Two batteries of 34 kg together stand in a 4 mm plastic frame that slides into a wheelchair's chassis from the front, and a removable gate must keep that frame in, also in a stop at 1 g. Measured from the plane of the chassis front, the centre line and the top of the bay floor, the frame ends 3 mm behind the plane and the batteries 9.5 mm behind it; the floor runs on 26 mm ahead, 212 mm wide, with M5 threads at ±60 mm, 16 mm ahead. A hollow cover lies against the plane, is held to the gate by M5 screws through 17 mm bosses at ±96 mm, 17.5 mm up, and leaves a slot 214 mm wide, 27 mm deep and 4 mm high, which cuts right through its lower wall into the hollow; the need is two gates a year.

In a 1 g stop the pack pushes with 34 x 9.81 = 334 N, or 167 N for each of two M5 screws. Strength is no issue, so the shape follows the neighbours.

An angle of 3 mm S235, laser-cut and bent once, does both jobs. Its foot lies on the floor's extension and fits under the 4 mm slot; the button heads of its screws reach 5.75 mm above the floor and stand in the cover's hollow. Its upright leg fills the 3 mm between the plane and the frame, so the frame bears on the back of the bend and the cover lies flat on the leg's front. The leg rises 27 mm, enough to surround the cover's screws.

Two 5.5 mm holes in the foot take the screws from above, where a key reaches them once the cover is off. The cover's own screws need threads in the thin leg, so self-clinching M5 nuts sit on its back. They stand 2 mm proud and stay clear of the batteries. The gate is 212 mm wide, as the floor's extension is.

The model, in CadQuery:

```python
"""Battery gate. Keeps the battery frame in the bay, and carries the lower screws of the front shroud, which is the brief's cover.

x runs from the centre line, y to the rear and z up from the ground: the chassis front is y = -150, the top of the bay floor z = 79.
"""

import cadquery as cq

CLEAR = {3: 3.4, 4: 4.5, 5: 5.5, 6: 6.6, 8: 9}
CLINCH = {4: (5.4, 7.9, 2), 5: (6.4, 8.7, 2), 6: (8.75, 11, 4)}  # self-clinching nuts: hole, outside, height


def grid(x, y):
    return [(-x, -y), (x, -y), (x, y), (-x, y)]


CHASSIS_HALF = 150
CHASSIS_LOW = 76
CHASSIS_TOP = 345
TRAY_T = 3
GATE_HALF, GATE_H, GATE_FOOT, GATE_SCREWS = 106, 30, 26, ((-60, -166), (60, -166))  # the angle that shuts the battery bay
SHROUD_Z = (CHASSIS_LOW + CHASSIS_TOP) / 2
SHROUD_SCREWS = [(x, y + 3) for x, y in grid(96, 117)]

BAY_FLOOR = CHASSIS_LOW + TRAY_T
GATE = ((-CHASSIS_HALF - GATE_FOOT, BAY_FLOOR), (TRAY_T - CHASSIS_HALF, BAY_FLOOR), (TRAY_T - CHASSIS_HALF, CHASSIS_LOW + GATE_H))
GATE_NUTS = [(x, SHROUD_Z + z) for x, z in SHROUD_SCREWS[:2]]

(front, low), (rear, _), (_, top) = GATE
bend = 2 * TRAY_T  # outer bend radius; the inner one is TRAY_T

gate = (
    cq.Workplane("YZ")
    .moveTo(front, low)
    .lineTo(rear - bend, low)
    .tangentArcPoint((rear, low + bend), relative=False)
    .lineTo(rear, top)
    .lineTo(rear - TRAY_T, top)
    .lineTo(rear - TRAY_T, low + bend)
    .tangentArcPoint((rear - bend, low + TRAY_T), relative=False)
    .lineTo(front, low + TRAY_T)
    .close()
    .extrude(GATE_HALF, both=True)
)

# clinch nuts for the shroud, in the upright
gate = (
    gate.copyWorkplane(cq.Workplane("XZ", origin=(0, -CHASSIS_HALF, 0)))
    .pushPoints(GATE_NUTS)
    .hole(CLINCH[5][0], TRAY_T)
)

# screws into the bay floor, through the foot
gate = (
    gate.copyWorkplane(cq.Workplane("XY", origin=(0, 0, BAY_FLOOR + TRAY_T)))
    .pushPoints(GATE_SCREWS)
    .hole(CLEAR[5], TRAY_T)
)

result = gate
```
